Something has to carry the crucible up into the hot part of a vertical tube furnace from the cool closure below. Heights start at the floor of the recess on which this support stands.

A steel socket with a 22.6 mm bore guides it up to 167 mm. Above that it passes through a fibre plug bored 22.5 mm. At 347 mm it carries a quartz stage, whose socket, also 22.5 mm in bore, slips 36 mm down over it. Stage, crucible and charge weigh up to 10 N, with their centre at about 450 mm. The furnace may be tilted by 10° while it is rolled.

A 6 mm thermocouple runs up the middle to just below the crucible's point and must not be pinched. The upper end sits in the heated zone, at around 1,000 °C for up to a week, in argon or vacuum; the foot stays below 200 °C. Make 40 a year.

Steel would creep and give off gas at 1,000 °C, so the stem is an alumina tube, extruded, fired, ground outside and cut to 347 mm. The grinding can't be left out: as fired, a 22 mm tube may come out 2% thick, at 22.44 mm, which leaves only 0.06 mm of play in the stage. So it is ordered a little thick and ground to between 21.8 and 22.0 mm. The bore stays as fired.

Its outside is 22 mm, which slides in all three bores. The play in the stage matters most, because alumina expands and quartz hardly does. At 1,000 °C the stem grows by 8 × 10⁻⁶ × 22 × 1,000 = 0.18 mm. The 0.5 mm of play takes that up; a close fit would split the quartz.

The 12 mm bore leaves 3 mm round the thermocouple, so it stays free even if the stem leans a little.

The 5 mm wall is ample. At 10° of tilt the load pushes sideways with 10 × sin 10° = 1.7 N, 283 mm above the steel socket. That bends the tube with 0.49 N m, or 490 / 953 = 0.5 MPa, very little for alumina.

The model, in CadQuery:

```python
"""Stem."""

import cadquery as cq

FORK_TOP = 771
CUSHION_H = 20
CUP_BASE_Z, CUP_BASE_T = FORK_TOP + CUSHION_H, 10
CUP_Z = CUP_BASE_Z + CUP_BASE_T
SOCKET_SINK = 2
STEM_D = 22
STEM_BORE = 12
STEM_TOP = 1146


def ring(outside, bore, length):
    return cq.Workplane("XY").circle(outside / 2).circle(bore / 2).extrude(length)


result = ring(STEM_D, STEM_BORE, STEM_TOP - CUP_Z + SOCKET_SINK)
```
